Elbow housing of a desktop robot arm; it must come off its tube with the drive inside. Datum: centre of the elbow axis, y along it (drive side −y), z into the tube; mm.

- Reducer: seat y −14, pilot Ø40, flange 41.2 square, four M3 on a 33.2 square.
- Stator Ø38 to y 0.5; brake Ø33, y 1 to 10.
- Far bearing Ø24 × 5, y 17 to 22, with retaining ring; encoder Ø31 seated at y 23.
- Tube sleeve: Ø54 face at z 23, bore 31; M2.5 threads at (±22.6, −2), (±17.5, 14.3); Ø3 dowel at (21.5, 6.3).
- Board tray: face z 26, M2 at (±13, −2). Leads with plugs pass into the tube at y above 0.
- Link plates turn at y ±29.5.
- Stop pin 4 × 14 at z 19, tip y 33.5.
- A separate cover hides the reducer.
- Torque 8.4 N m, peak 11. Made 150 times a year.

The sleeve is round, so the knuckle is a turned 6061 barrel of the same 54 mm, with a pilot that enters the bore by 3 mm. The cross bores are then milled from the drive side in one clamping, stepping down from 40 to 38, 33 and 24, which keeps motor, brake and far bearing in line.

The reducer's flange needs a 41.7 mm square pocket. In a round barrel its side walls would run out to knife edges, so I cut them off in flats at y −15.5. That leaves lands about 1.2 mm wide, on which the cover can stand.

Four M2.5 × 30 screws come from the back. Their heads sink 24.5 mm, which leaves 4.5 mm of thread in the sleeve. They pass beside the motor, so the joint comes off complete.

A window of 21 × 16.5 mm takes the leads into the tube. The stop pin sits in the solid above it.

CAD program (build123d, mm):

```python
"""Lower knuckle."""

from math import radians, tan
from build123d import *

PITCH = {2: 0.4, 2.5: 0.45, 3: 0.5, 4: 0.7, 5: 0.8, 6: 1}
CLEARANCE = {2: 2.4, 2.5: 2.9, 3: 3.4, 4: 4.5, 5: 5.5}
COUNTERBORE = {2: 4.2, 2.5: 4.9, 3: 6, 4: 7.6, 5: 9.5}
PRESS = 0.02
SNUG = 0.02
SLIP = 0.04
BOND = 0.06
LEAD = 0.3
DOWEL = 3
IDLE_BEARING = (15, 24, 5)
GAP = 29.5
STOPS = {"shoulder": (4, 20, 28, 150), "lower elbow": (4, 14, 19, 0), "upper elbow": (3, 14, 19.3, 0), "wrist": (3, 14, 19.3, 0)}
STOP_TOP = GAP + 4
IDLE_SEAT = 17
IDLE_FACE = 23
IDLE_BORE, ENCODER_D, LEAD_SLOT, LEAD_SLOT_R, LEAD_SLOT_WAY = IDLE_BEARING[1] + SNUG, 31, (8, 3.4), 14.7, 65
IDLE_GROOVE = (25.1, 0.7)
WINDOW, WINDOW_FLOOR = (21, 16.5), 9  # the leads' way out of a joint: across, along y, and how near it comes to the axis
LEAD_SLOT_END = WINDOW[1] - 2.5
SIZE_17 = dict(length=22, body=62, output=44, pilot=54, square=51, screw=4, bolts=27, bolt=3)
SIZE_11 = dict(length=22, body=40, output=30, pilot=40, square=33.2, screw=3, bolts=21, bolt=3)
SIZE_8 = dict(length=20, body=30, output=22, pilot=31, square=26, screw=2.5, bolts=17, bolt=2.5)
REDUCERS = {"shoulder": dict(SIZE_17, face=-14, stator=50, rotor=32, brake=33), "lower elbow": dict(SIZE_11, face=-14, stator=38, rotor=24, brake=33),
            "upper elbow": dict(SIZE_11, face=-12, stator=38, rotor=24, brake=33), "wrist": dict(SIZE_8, face=-14, stator=30, rotor=18, brake=28)}
STATOR_START = 2.5
STATOR_END = 0.5
BRAKE_END = 10
KNUCKLE_D = 54
KNUCKLES = {"lower elbow": (-27, 2), "upper elbow": (-24, 6), "wrist": (-18.5, 4)}  # back, and its edge
SPIGOT_BORE = 31
SEAM = 23
BOSS_TOP = 26
KNUCKLE_SCREWS = [(side * x, y) for side in (-1, 1) for x, y in ((22.6, -2), (17.5, 14.3))]
KNUCKLE_DOWEL, KNUCKLE_GRIP = (21.5, 6.3), 25.5
LAND_Y, LAND_LENGTH, LANDED = -15.5, 36, ("lower elbow", "upper elbow")  # flats under the reducer's cover
TRAY_SCREWS = [(-13, -2), (13, -2)]
UP = (Align.CENTER, Align.CENTER, Align.MIN)
FLIP = Rot(180, 0, 0)


def square(side, other=None):
    return [(x * side / 2, y * (other or side) / 2) for x in (-1, 1) for y in (-1, 1)]


def drive_side(y):
    return Plane((0, y, 0), (1, 0, 0), (0, -1, 0))


def idle_side(y):
    return Plane((0, y, 0), (1, 0, 0), (0, 1, 0))


def level(z):
    return Plane.XY.offset(z)


def spots(points, z, down=False):
    """Places at the given x and y on a face that looks up, or down."""
    return [Pos(x, y, z) * (FLIP if down else Location()) for x, y in points]


def outline(corners, plane=Plane.XY):
    """A sketch through the corners. A third number is a corner's radius, or its chamfer if negative."""
    with BuildSketch() as sketch:
        turn = sum(a[0] * b[1] - b[0] * a[1] for a, b in zip(corners, [*corners[1:], corners[0]]))
        Polygon(*[c[:2] for c in (corners if turn > 0 else corners[::-1])], align=None)
        for x, y, size in (c for c in corners if len(c) == 3):
            corner = sketch.vertices().sort_by_distance((x, y, 0))[0]
            fillet(corner, size) if size > 0 else chamfer(corner, -size)
    return plane * sketch.sketch


def half_section(*corners):
    """Corners as (radius, z), for a revolve about z."""
    return outline(corners, Plane.XZ)


class Bore(BasePartObject):
    """A hole down from its place, in steps of (diameter, depth), with a lead-in and a drill's point if asked for."""

    def __init__(self, *steps, lead=0, point=False):
        rim, top = [(0, 0), (steps[0][0] / 2 + lead, 0)], lead
        for diameter, depth in steps:
            rim += [(diameter / 2, -top), (diameter / 2, -depth)]
            top = depth
        rim.append((0, -top - point * steps[-1][0] / 2 / tan(radians(70))))
        wire = Wire.make_polygon([(r, 0, z) for r, z in dict.fromkeys(rim)])
        super().__init__(Solid.revolve(Face(wire), 360, Axis.Z), mode=Mode.SUBTRACT)


def Tapped(size, depth, point=True):
    return Bore((size, depth), (size - PITCH[size], depth + 2 * PITCH[size]), point=point)


def Reamed(diameter, depth):
    return Bore((diameter, depth), (round(diameter - 0.2, 1), depth + 0.7), lead=LEAD, point=True)


def Counterbored(size, sink, depth):
    return Bore((COUNTERBORE[size], sink), (CLEARANCE[size], depth))


def idle_seat(toward):
    """From the drive side the chamber and the idle bearing's seat with its groove; from the idle side the encoder's recess, and a slot for its plug to the window."""
    with Locations(drive_side(BRAKE_END)):
        Bore((IDLE_BORE, IDLE_SEAT + IDLE_BEARING[2] - BRAKE_END), (IDLE_BEARING[1] - 3, GAP - BRAKE_END), lead=LEAD)
    with Locations(drive_side(IDLE_SEAT)):
        Cylinder(IDLE_GROOVE[0] / 2, IDLE_GROOVE[1], align=UP, mode=Mode.SUBTRACT)
    with Locations(idle_side(GAP)):
        Bore((ENCODER_D + BOND, GAP - IDLE_FACE))
    extrude(lead_slot(-toward * LEAD_SLOT_WAY), LEAD_SLOT_END - GAP, mode=Mode.SUBTRACT)


def lead_slot(angle):
    with BuildSketch(idle_side(GAP)) as sketch:
        with PolarLocations(LEAD_SLOT_R, 1, angle):
            SlotOverall(*LEAD_SLOT, rotation=90)
    return sketch.sketch


def window(z):
    """The opening through which a joint's leads, with their plugs on, go to its board."""
    with BuildSketch(level(z)) as sketch:
        RectangleRounded(*WINDOW, 4.9, align=(Align.CENTER, Align.MIN))
    return sketch.sketch


def stop_pin_end(joint):
    """The free end of a stop pin, in the piece that holds it; z points along the pin, out of that piece."""
    _, _, radius, angle = STOPS[joint]
    return Rot(0, angle, 0) * Pos(0, 0, radius) * idle_side(STOP_TOP).location


def stop_pin_hole(joint, face):
    diameter, length, *_ = STOPS[joint]
    with Locations(stop_pin_end(joint) * Pos(0, 0, face - STOP_TOP)):
        Reamed(diameter - PRESS, length - STOP_TOP + face)


def motor_seat(size):
    """Pilot and screw holes of a strain-wave reducer, and the seats of stator and brake."""
    with Locations(drive_side(size["face"])):
        Bore((size["pilot"], STATOR_START), (size["stator"], STATOR_END - size["face"]), (size["brake"], BRAKE_END - size["face"]), lead=LEAD)
        with Locations(*square(size["square"])):
            Tapped(size["screw"], 2 * size["screw"] + 1)


def flange_side(size):
    return size["square"] + 2 * size["screw"] + 2


def knuckle_section(joint):
    (back, edge), radius, boss = KNUCKLES[joint], KNUCKLE_D / 2, (SPIGOT_BORE - SLIP) / 2
    return half_section((0, back), (radius, back, edge), (radius, SEAM), (boss, SEAM), (boss, BOSS_TOP, -0.5), (0, BOSS_TOP))


def reducer_pocket(size, wall=0):
    with BuildSketch(drive_side(size["face"])) as pocket:
        side = flange_side(size) + 0.5 + 2 * wall
        RectangleRounded(side, side, size["screw"] + 1.25 + wall)
    return pocket.sketch


def knuckle_body(joint, play=0):
    """Where the side walls of the reducer's pocket would run out into the round skin as knife edges, they end in flats on which the cover stands."""
    with BuildPart() as body:
        revolve(knuckle_section(joint), Axis.Z)
        if joint in LANDED:
            with BuildSketch(drive_side(LAND_Y)):
                Rectangle(KNUCKLE_D, LAND_LENGTH - 2 * play)
            extrude(amount=KNUCKLE_D / 2, mode=Mode.SUBTRACT)
    return body.part


joint = "lower elbow"

size, back, radius = REDUCERS[joint], KNUCKLES[joint][0], KNUCKLE_D / 2
with BuildPart() as part:
    add(knuckle_body(joint))
    extrude(reducer_pocket(size), radius, mode=Mode.SUBTRACT)
    motor_seat(size)
    idle_seat(1)
    stop_pin_hole(joint, radius)
    extrude(window(BOSS_TOP), WINDOW_FLOOR - BOSS_TOP, mode=Mode.SUBTRACT)
    with Locations(*spots(TRAY_SCREWS, BOSS_TOP)):
        Tapped(2, 4.3)
    with Locations(*spots([KNUCKLE_DOWEL], SEAM)):
        Reamed(DOWEL + 0.03, 4.5)
    with Locations(*spots(KNUCKLE_SCREWS, back, down=True)):
        Counterbored(2.5, SEAM - back - KNUCKLE_GRIP, SEAM - back)

result = part.part
```
